Design the right-hand half of a waiter robot's forearm and hand, parted along the upright middle plane. The same piece serves on both arms. The shell only covers a steel frame.

Datum: where the frame's 22 mm tube turns from upright to level; distances forward and from the level axis, mm.
- Upper arm: 82 across, centred on the upright tube, ending 46 above.
- The tube ends 377 forward.
- 10 mm posts rise from the tube through the parting plane, 122 and 348 forward.
- A tray rack lies 27 above the axis, with a steel saddle 4 thick under it round the front post; dishes come to 41 below the axis, from 162 forward.
- On each side of the forearm a lead with a 10 mm plug leaves about 276 forward.
- Inner ribs, 192 and 327 forward, carry the shell.

Guests touch it; wiped daily. 600 a year.

The space between rack and dishes shapes this piece. It starts as a round elbow to meet the upper arm, then flattens forward into a plain paddle hand that stays 5 mm under the rack and 1 mm under its saddle. The tallest dishes pass about 2 mm below the forearm. Separate fingers would trap dirt and need deep, narrow forming.

It is formed from ABS sheet to a 3 mm wall. Parting the arm upright keeps the draw to about 41 mm at the elbow, with 2 degrees of draft and no undercut.

The posts rise exactly in the parting plane, so each half needs only a half-round notch, 6 mm in radius, and the shell closes round posts that are already welded. A 30 × 12 slot in the side lets the plug through. Every piece has it, because on one arm this half faces outward and on the other inward, and a lead leaves on both sides.

CAD program (FreeCAD, mm):

```python
"""Forearm right half. The brief's datum lies at (0, 42, 904); forward is -y, up is +z, and the piece lies on the -x side of the parting plane x = 0."""

import math
import FreeCAD as App
import Part
from FreeCAD import Vector

WALL = 3
DRAFT = 2
BUTT = 0.18
WAIST = 950
ARM_X = 187
FOREARM = [(1, 970, 83, 970, 41), (1, 945, 83, 935, 41), (-4, 932, 71, 889, 40), (-14, 927, 33, 862, 39), (-35, 926, -20, 858, 38),
           (-110, 926, -110, 864, 35), (-210, 925, -210, 880, 27), (-270, 926, -270, 884, 30), (-315, 926, -315, 885, 31),
           (-342, 922, -342, 890, 23), (-353, 915, -353, 898, 12), (-355, 910, -355, 903, 5)]
FOREARM_FULL = 2.2
ARM_SLOT, ARM_SLOT_Y, ARM_SLOT_Z = (30, 12), -234, 894  # cable ways in the forearms, which pass an M8 plug
TRAYS = {"top": (-237, 933, ((153, -129), (ARM_X, -306))), "middle": (-269, 780, ((195, -190), (195, -294))), "bottom": (-309, 634, ((195, -205), (195, -370)))}
FOREARM_Z = 904
POST_D = 10
POST_Y = (-80, TRAYS["top"][2][1][1])


def even(rows, count):
    """Rows at even steps, on curves that pass through the given ones and never overshoot them."""
    steps = [max(math.dist(a[:2], b[:2]), math.dist(a[2:4], b[2:4]), abs(a[4] - b[4])) for a, b in zip(rows, rows[1:])]
    rates = [[(v - u) / h for u, v in zip(a, b)] for a, b, h in zip(rows, rows[1:], steps)]
    slopes = [rates[0], *([2 * p * q / (p + q) if p * q > 0 else 0 for p, q in zip(a, b)] for a, b in zip(rates, rates[1:])), rates[-1]]
    out = []
    for i in range(count):
        s, k = i * sum(steps) / (count - 1), 0
        while k < len(steps) - 1 and s > steps[k]:
            s, k = s - steps[k], k + 1
        t, h = s / steps[k], steps[k]
        out.append([(1 + 2 * t) * (1 - t) ** 2 * a + t * (1 - t) ** 2 * h * p + t * t * (3 - 2 * t) * b + t * t * (t - 1) * h * q
                    for a, b, p, q in zip(rows[k], rows[k + 1], slopes[k], slopes[k + 1])])
    return out


def arch(row, side, spans):
    """Points on half a superellipse that stands on two feet just past the seam, with draft."""
    x0, z0, x1, z1, deep, n = row
    a, b, pull = Vector(x0, -1.5 * side, z0), Vector(x1, -1.5 * side, z1), Vector(0, side, 0)
    half, across, fine = (b - a).Length / 2, (b - a).normalize(), []
    for k in range(121):
        t = k * math.pi / 120
        rise = (deep + 1.5) * abs(math.sin(t)) ** (2 / n) if k < 120 else 0
        out = (half - rise * math.tan(math.radians(DRAFT))) * math.copysign(abs(math.cos(t)) ** (2 / n), math.cos(t))
        fine.append((a + b) * 0.5 + across * out + pull * rise)
    run = [0]
    for p, q in zip(fine, fine[1:]):
        run.append(run[-1] + (q - p).Length)
    points = [fine[0]]
    for k in range(1, spans):
        s = run[-1] * k / spans
        i = max(j for j in range(120) if run[j] <= s)
        points.append(fine[i] + (fine[i + 1] - fine[i]) * ((s - run[i]) / (run[i + 1] - run[i])))
    return points + [fine[-1]]


def half_body(rows, side, inset, count, spans, at):
    """A smooth solid on one side of a seam; with an inset, the room inside it, which reaches further past the seam."""
    grid, wires = [arch(row, side, spans) for row in even(rows, count)], []
    for i, line in enumerate(grid):
        below, above = grid[max(i - 1, 0)], grid[min(i + 1, count - 1)]
        points = []
        for j, p in enumerate(line):
            normal = (line[min(j + 1, spans)] - line[max(j - 1, 0)]).cross(above[j] - below[j]).normalize()
            points.append(p - normal * (side * inset))
        if i in (0, count - 1):
            square = (line[0] - line[-1]).cross(Vector(0, 1, 0)).normalize()
            middle = points[spans // 2]
            points = [p - square * (p - middle).dot(square) for p in points]
        past = Vector(0, -side * (2 + 2 * inset), 0)
        spread = (line[0] - line[-1]).normalize() * (0.1 * inset)
        foot = [points[-1], points[-1] + past - spread, points[0] + past + spread, points[0]] if inset else [points[-1], points[0]]
        curve = Part.BSplineCurve()
        curve.interpolate(Points=points, Parameters=[float(k) for k in range(spans + 1)])
        wire = Part.Wire([curve.toShape(), *(Part.makeLine(p, q) for p, q in zip(foot, foot[1:]))])
        wire.Placement = at
        wires.append(wire)
    return Part.makeLoft(wires, True, False, False, 8)


def forearm_body(side, inset=0):
    at = App.Placement(Vector(0, 0, 0), App.Rotation(Vector(0, 0, 1), 90))
    return half_body([(*row[2:4], *row[:2], row[4], FOREARM_FULL) for row in FOREARM], -side, inset, 40, 10, at)


side = -1

outer, room = forearm_body(side), forearm_body(side, WALL)
half = outer.common(Part.makeBox(100 - BUTT, 900, 200 - BUTT,
                                 Vector(side * 50 - (100 - BUTT) / 2, -450, WAIST - 100 - (200 - BUTT) / 2)))
half = half.cut(room)
for y in POST_Y:  # the arm frame's posts come up through the seam
    half = half.cut(Part.makeCylinder(POST_D / 2 + 1, 30, Vector(0, y, FOREARM_Z)))

r = ARM_SLOT[1] / 2
y0, y1 = ARM_SLOT_Y - ARM_SLOT[0] / 2, ARM_SLOT_Y + ARM_SLOT[0] / 2
z0, z1 = ARM_SLOT_Z - r, ARM_SLOT_Z + r
slot = Part.Wire([
    Part.makeLine(Vector(0, y0 + r, z0), Vector(0, y1 - r, z0)),
    Part.Arc(Vector(0, y1 - r, z0), Vector(0, y1, ARM_SLOT_Z), Vector(0, y1 - r, z1)).toShape(),
    Part.makeLine(Vector(0, y1 - r, z1), Vector(0, y0 + r, z1)),
    Part.Arc(Vector(0, y0 + r, z1), Vector(0, y0, ARM_SLOT_Z), Vector(0, y0 + r, z0)).toShape(),
])
half = half.cut(Part.Face(slot).extrude(Vector(side * 50, 0, 0)))

result = half
Part.show(result)
```
